A trim ring is wanted where a lamp mast rises from the domed cover of a robot. Heights are from the ring's own lower edge; radii are from the mast's axis.

The dome ends in a ledge at 162 mm radius, 1 mm below that edge. Above the ledge it has a bonding band, 158.7 mm in radius at height 0 and about 145 mm at height 10. Further in lies a steel ring of 117 mm radius, its top at height 22. The trim must hide that ring's edge, yet leave its screws in reach: their heads are 7.6 mm across on a 109 mm radius. The mast is 200 mm across, and the trim is lowered over it before the head goes on.

It carries no load, but it sits right under bare UV-C lamps and is wiped often. 200 a year.

As a light, curved ring with no load, the collar is vacuum formed from ASA over a simple tool, opened on a router and painted silver grey. The paint also shields the plastic from the lamps.

Its skin is one arc, from 162 mm radius at the bottom, flush with the dome's ledge, to 115 mm at a height of 26 mm. It slopes all the way, so it leaves the tool without added draft. The wall is 2 mm, which leaves 0.15 mm for glue over the dome's band.

The opening decides the top edge. At 115 mm radius it covers the last 2 mm of the steel ring, with about 1 mm of air above it. The screw heads end at 112.8 mm, so a key still reaches them with the collar bonded on, and dome and collar come off as one. The mast passes with 15 mm all round.

CAD program (build123d, mm):

```python
"""Collar."""

import math
from functools import cache
from build123d import *

dome_arc = ((225, 0), (199.5, 68), (162, 120))  # radius and height over the rim
collar_arc, collar_t = (dome_arc[-1], (140, 135.5), (115, 146)), 2


def arc_of(points, inset):
    """The radius at each height of the arc that lies so far inside the one through three points."""
    arc = Edge.make_three_point_arc(*points)
    centre, r = arc.arc_center, arc.radius - inset
    return lambda z: (centre.X + math.sqrt(r * r - (z - centre.Y) ** 2), z)


def collar_body(inset, low=0):
    base = collar_arc[0][1]
    skin, top = arc_of([(r, z - base) for r, z in collar_arc], inset), collar_arc[-1][1] - base - inset
    with BuildPart() as body:
        with BuildSketch(Plane.XZ):
            with BuildLine():
                ThreePointArc(skin(low), skin(top / 2), skin(top))
                Polyline(skin(top), (0, top), (0, low), skin(low))
            make_face()
        revolve(axis=Axis.Z)
    return body.part


@cache
def make_collar():
    with BuildPart() as collar:
        add(collar_body(0))
        add(collar_body(collar_t), mode=Mode.SUBTRACT)
        Hole(collar_arc[-1][0])
    return collar.part


result = make_collar()
```
